Air at 0.5 MPa, let in at either end, drives this part along an 18 mm bore to turn a robot's wrist by 90 degrees. The bore is 76 mm long, and the covers' stops reach 1.9 mm into each end. At mid-length a pinion of module 1 with 18 teeth and 20 degree flanks crosses the bore, its axis 14 mm from the bore's. It enters through an opening that extends 10 mm to each side of the middle. No seal may cross that opening, in use or when the part is fitted. The bore is anodised aluminium. 300 a year.

A quarter turn on a 9 mm pitch radius takes 14.1 mm. The stops leave 72.2 mm, so the piston is 58 mm long and its ends land on them.

Two O-ring grooves lie 52 mm apart. In use the seals stay 7 mm clear of the opening. At fitting, the piston is pushed 4.5 mm out of the far end, where the leading seal goes on while the other is still short of the opening.

The body is 17.7 mm across and rides on two guide rings just inside the seals, so no steel touches the bore. Six teeth are cut into a milled flat, with 0.1 mm of backlash; the flat is deeper beyond them, so the cutter runs out freely. The air's 127 N spreads over 13 mm of tooth width.

Stainless 420 resists wet air and makes sound teeth. The piston is turned with its grooves, then milled.

CAD program (build123d, mm):

```python
"""Rack piston. Along z, with its teeth toward +x and a gap at the middle."""

import math
from build123d import *

SUB = Mode.SUBTRACT
MODULE = 1
TEETH = 18
BORE_D = 18
RACK_Y = -14
RACK_L = 58
PITCH_R = MODULE * TEETH / 2
RACK_FLAT, RACK_GAPS, BACKLASH = 19.3, 7, 0.1
SEAL_GLAND = 1.7
WEAR_GLAND = 1.55
SEAL_W = 2.6
PISTON_GAP = 0.15  # all round; the piston rides on its guide rings, and no steel touches the bore


def across_y(y):
    """The plane at y, drawn in x and z; it extrudes toward -y."""
    return Plane.XZ.offset(-y)


def block(x0, x1, y0, y1, z0, z1, mode=Mode.ADD):
    with Locations((x0, y0, z0)):
        Box(x1 - x0, y1 - y0, z1 - z0, align=Align.MIN, mode=mode)


def revolved(profile, mode=Mode.ADD):
    """Turns (radius, z) points about z; a third number rounds that corner."""
    with BuildSketch(Plane.XZ) as section:
        Polygon(*[p[:2] for p in profile], align=None)
        for r, z, radius in [p for p in profile if len(p) > 2]:
            fillet(corners(section, [(r, z)]), radius)
    revolve(section.sketch, Axis.Z, mode=mode)


def corners(sketch, spots):
    return [v for v in sketch.vertices() if any(math.hypot(v.X - x, v.Y - y) < 0.01 for x, y in spots)]


def piston_groove(bore, gland, middle):
    r, root = bore / 2 - PISTON_GAP, bore / 2 - gland
    return [(r, middle - SEAL_W / 2), (root, middle - SEAL_W / 2), (root, middle + SEAL_W / 2), (r, middle + SEAL_W / 2)]


RACK_R, RACK_SEAL, RACK_WEAR = BORE_D / 2 - PISTON_GAP, RACK_L / 2 - 3, RACK_FLAT + 2.5
RACK_GROOVES = [(SEAL_GLAND, -RACK_SEAL), (WEAR_GLAND, -RACK_WEAR), (WEAR_GLAND, RACK_WEAR), (SEAL_GLAND, RACK_SEAL)]
RACK_PISTON = [(0, -RACK_L / 2), (RACK_R - 0.5, -RACK_L / 2), (RACK_R, 0.5 - RACK_L / 2), *[p for groove in RACK_GROOVES for p in piston_groove(BORE_D, *groove)],
               (RACK_R, RACK_L / 2 - 0.5), (RACK_R - 0.5, RACK_L / 2), (0, RACK_L / 2)]
RACK_LINE = -RACK_Y - PITCH_R
RACK_TEETH_TO, RACK_RELIEF = (RACK_GAPS - 1) / 2 * math.pi * MODULE, RACK_LINE - 1.4 * MODULE  # the cutter runs out beyond the teeth
FLANK = math.tan(math.radians(20))

tip, root, pitch = RACK_LINE + MODULE, RACK_LINE - 1.25 * MODULE, math.pi * MODULE
half = lambda x: pitch / 4 + BACKLASH / 2 + (x - RACK_LINE) * FLANK
with BuildPart() as piston:
    revolved(RACK_PISTON)
    block(tip, BORE_D, -BORE_D, BORE_D, -RACK_FLAT, RACK_FLAT, SUB)
    block(RACK_RELIEF, BORE_D, -BORE_D, BORE_D, RACK_TEETH_TO, RACK_FLAT, SUB)
    block(RACK_RELIEF, BORE_D, -BORE_D, BORE_D, -RACK_FLAT, -RACK_TEETH_TO, SUB)
    with BuildSketch(across_y(0)):
        with GridLocations(0, pitch, 1, RACK_GAPS):
            Polygon((root, -half(root)), (tip, -half(tip)), (tip, half(tip)), (root, half(root)), align=None)
    extrude(amount=BORE_D, both=True, mode=SUB)

result = piston.part
```
